One sheet has to form both the sloping front and the top of a robot's touch console. From the middle of the front edge, at shelf height, the front rises at 60 degrees to the horizontal to 120 mm, and the housing is 118 mm deep. Two side cheeks stand with their inner faces 215 mm apart. The display's case is 212 x 128 x 8 mm and lies outside on a foam gasket; its back part, 176 x 92 mm and 22 deep, goes inside, with its middle 69 mm up the slope. An emergency stop with a 16 mm thread and a 30 mm head sits on top, 44 mm to the left as one faces the display and 96 behind the front edge; it may be struck with 100 N. A separate back plate reaches up to 118.5 mm. The console is cleaned daily, and 200 are built each year.

A single fold joins slope and top, so there is no seam above the display for dirt or water. The sheet is 1.5 mm 304, 215 mm wide to fit between the cheeks, where it is welded.

The slope is 120 / sin 60° = 139 mm long. The 128 mm case, centred 69 mm up, fits on it with about 5 mm to spare at each end. The window is 177 x 93 mm, half a millimetre round the display's back part, and leaves flat metal outside it for the gasket.

The level top runs from 69 to 118 mm, which gives the 30 mm button head room on all sides. Its hole is 16.2 mm. The top's underside is at 118.5 mm and so rests on the back plate, which takes a blow on the button at the edge that has no weld. Laser, one fold and tumbling finish the piece.

The part in OpenSCAD (millimetres):

```openscad
// Console face.

$fn = 96;

CONSOLE_W = 218;
CONSOLE_DEEP = 118;
CONSOLE_H = 120;
CONSOLE_SLOPE = 60;
CONSOLE_T = 1.5;
SCREEN_UP = 69;
SCREEN_BACK = [176, 92, 22];
STOP_AT = [-44, 96];
STOP_D = 16;

eps = 0.01;
t = CONSOLE_T;
slope = CONSOLE_SLOPE;

function on_slope(z) = [z / tan(slope) + t / 2 / sin(slope), z];

function arc(centre, r, from, to, steps = 24) =
    [for (i = [0 : steps])
        let (a = from + (to - from) * i / steps)
        centre + r * [cos(a), sin(a)]];

// Round holes at points of the XY plane, depth to each side of it.
module holes(points, d, depth = 200) {
    for (p = points)
        translate(p) cylinder(d = d, h = 2 * depth, center = true);
}

// Section of sheet t thick, bent with an inner radius of t.
module folded() {
    normal = [-sin(slope), cos(slope)];
    bend = [(CONSOLE_H - 2 * t) / tan(slope) + 2 * t / sin(slope), CONSOLE_H - 2 * t];
    polygon(concat(
        [on_slope(1) + normal * t / 2],
        arc(bend, 2 * t, 90 + slope, 90),
        [[CONSOLE_DEEP, CONSOLE_H], [CONSOLE_DEEP, CONSOLE_H - t]],
        arc(bend, t, 90, 90 + slope),
        [on_slope(1) - normal * t / 2]
    ));
}

module rectangle_rounded(w, h, r) {
    offset(r = r) square([w - 2 * r, h - 2 * r], center = true);
}

module face() {
    difference() {
        rotate([90, 0, 90])
            linear_extrude(CONSOLE_W - 2 * t, center = true)
                folded();

        rotate([slope, 0, 0])
            translate([0, SCREEN_UP, -t - eps])
                linear_extrude(t + 2 * eps)
                    rectangle_rounded(SCREEN_BACK[0] + 1, SCREEN_BACK[1] + 1, 3);

        translate([0, 0, CONSOLE_H])
            holes([STOP_AT], STOP_D + 0.2, 5);
    }
}

face();
```
